Please design the rotor shaft for a flameproof motor running at 1,380 rpm. Distances run back from the shoulder behind the coupling end.

- Coupling end: 19 diameter, 40 long, ahead of the shoulder, with a 6×6×32 key and an M6 centre thread.
- Flame bores: 20.2 diameter, at 19.5–44.5 and 199.5–224.5, each with a 20 mm lip seal outside it.
- Bearings: 20 bore, 14 wide, at 46.5–60.5 and 182–196. The front one locates the shaft both ways; the rear one slides in its housing.
- Rotor core: 26 bore, at 85–165. Its outside is ground on the shaft, for an air gap of 0.25.
- Fan: 16.9 bore with a flat 6.95 from the axis, at 234–254.
- Fan cover: closes at 262.5.

The load is 500 N radial at mid-extension, 200 N axial either way and 13 N m. Flame gaps must be 0.1 to 0.3 on diameter. We build 3,000 a year.

Bending decides the strength. The weakest section is the groove for the front bearing's circlip, 19 across and 66.5 from the load: 500 × 66.5 × 32/(π × 19³) = 49 MPa. Torque adds 16 × 13,000/(π × 19³) = 10 MPa in shear. C45 carries that even with a notch factor of four on the bending. The shaft is turned from bar; seats and flame paths are ground.

That circlip and a 25.8 shoulder hold the front bearing both ways. The journals are 20.01, for a light press. The lands beside them are 19.95, which lets the bearings slide past and leaves a flame gap of 0.25.

The rotor seat is 26.04, 0.04 tight. The core comes over the 25.8 section, climbs a taper 3 long and stops at a 30 collar.

The fan sits on 17, 0.1 tight, and a flat 7 from the axis drives it; a second groove takes its circlip. Centres in both ends serve for grinding the shaft, and later the rotor on it.

CAD program (build123d, mm):

```python
"""Shaft along z, coupling end up. The shoulder behind that end is at z = 15; the brief's distances run down from there."""

from math import cos, radians
from build123d import *

PITCH = {2.5: 0.45, 4: 0.7, 5: 0.8, 6: 1, 20: 1.5}
DRILL_PAST, POINT = 2.5, 0.3
FRONT_X = -11
REAR_X = -196
LEAD_IN = 0.5
EAR_T = -FRONT_X
SPIGOT_H = 3
DRIVE_NOSE = EAR_T + SPIGOT_H
REAR_NOSE = 21
BEARING = (20, 47, 14)
SEAL_DEPTH = 7.5
FLAME_D, FLAME_L, FLAME_GAP = 20.2, 25, 0.25  # flame path of the shaft
CLIP_GROOVE = (19, 1.3)
WAVE = (40, 46.5, 3)
SHOULDER, REAR_SHOULDER = (SEAL_DEPTH + FLAME_L + relief for relief in (2, 0.5))
CORE_X = -150
CORE_L = 80
ROTOR_TIGHT = 0.04
ROTOR_BORE = 26
FAN_X = -219
FAN_HUB_D = 23
FAN_L = 20
FAN_BORE = 17
FAN_FLAT = 7
FAN_GROOVE = (16.2, 1.1)
FAN_CLIP_X = FAN_X - FAN_L - 0.15
END_D, END_L, TIP_X, TAIL_X, END_DEPTH, COLLAR = 19, 40, 55, -244, 16, (30, 4)
KEY, KEY_X, KEY_DEPTH = (32, 6, 6), TIP_X - END_L / 2, 3.5
KEYWAY = (KEY[0], KEY[1] - 0.02)  # P9
DRIVE_NOSE_X, REAR_NOSE_X = FRONT_X + DRIVE_NOSE, REAR_X - REAR_NOSE
DRIVE_BEARING_X, REAR_BEARING_X = DRIVE_NOSE_X - SHOULDER - BEARING[2], REAR_NOSE_X + REAR_SHOULDER + WAVE[2]
LAND_D, JOURNAL_D, ABUTMENT_D, ROTOR_LEAD = FLAME_D - FLAME_GAP, BEARING[0] + 0.01, 25.8, 3
CENTRES, CENTRE_DEPTH = (7, 5), cos(radians(30))  # 60 degree centres at both ends
SHAFT_STEPS = [  # diameter, and where it ends
    (END_D, TIP_X - END_L), (LAND_D, DRIVE_NOSE_X - SHOULDER),
    (JOURNAL_D, DRIVE_BEARING_X), (ABUTMENT_D, CORE_X + CORE_L), (ROTOR_BORE + ROTOR_TIGHT, CORE_X),
    (COLLAR[0], CORE_X - COLLAR[1]), (ABUTMENT_D, REAR_BEARING_X + BEARING[2]), (JOURNAL_D, REAR_BEARING_X),
    (LAND_D, FAN_X), (FAN_BORE, TAIL_X)]
SHAFT = [(d, start, end) for (d, end), start in zip(SHAFT_STEPS, [TIP_X] + [x for _, x in SHAFT_STEPS])]
UP = (Align.CENTER, Align.CENTER, Align.MIN)


def turned(points, blends=(), radius=2):
    """A solid of revolution about z through (r, z) points, rounded at the blends."""
    with BuildPart() as part:
        with BuildSketch(Plane.XZ) as sketch:
            Polygon(*points, align=None)
            if blends:
                fillet([sketch.vertices().sort_by_distance(p)[0] for p in blends], radius)
        revolve(axis=Axis.Z)
    return part.part


def ring(bore, outside, height):
    return turned([(bore / 2, 0), (outside / 2, 0), (outside / 2, height), (bore / 2, height)])


def tapped(d, depth):
    """The room of a blind tapped hole, down from z = 0."""
    core, floor = d - PITCH[d], depth + DRILL_PAST
    return turned([(0, 0), (d / 2, 0), (d / 2, -depth), (core / 2, -depth), (core / 2, -floor), (0, -floor - POINT * core)])


with BuildPart() as shaft:
    add(turned([(0, TIP_X), *[(d / 2, z) for d, *span in SHAFT for z in span], (0, TAIL_X)]))
    ends = shaft.edges().filter_by(GeomType.CIRCLE).sort_by(Axis.Z)
    chamfer([ends[0], ends[-1]], LEAD_IN)
    with Locations((0, 0, CORE_X + CORE_L)):
        Cone((ROTOR_BORE + ROTOR_TIGHT) / 2, ABUTMENT_D / 2, ROTOR_LEAD, align=UP)  # leads the core onto its seat
    for (root, width), z in ((FAN_GROOVE, FAN_CLIP_X - FAN_GROOVE[1]), (CLIP_GROOVE, DRIVE_BEARING_X + BEARING[2])):
        add(Pos(0, 0, z) * ring(root, FAN_HUB_D, width), mode=Mode.SUBTRACT)
    with Locations((0, 0, TIP_X)):
        add(tapped(6, END_DEPTH), mode=Mode.SUBTRACT)
    for place, d in zip((Pos(0, 0, TIP_X), Pos(0, 0, TAIL_X) * Rot(180, 0, 0)), CENTRES):
        add(place * turned([(0, 0), (d / 2, 0), (0, -d * CENTRE_DEPTH)]), mode=Mode.SUBTRACT)
    with BuildSketch(Plane.ZX.offset(END_D / 2 - KEY_DEPTH)), Locations((KEY_X, 0)):
        SlotOverall(*KEYWAY)
    with BuildSketch(Plane.ZX.offset(FAN_FLAT)), Locations(((FAN_X + TAIL_X) / 2, 0)):
        Rectangle(FAN_X - TAIL_X, FAN_BORE)
    extrude(amount=KEY_DEPTH, mode=Mode.SUBTRACT)

result = shaft.part
```
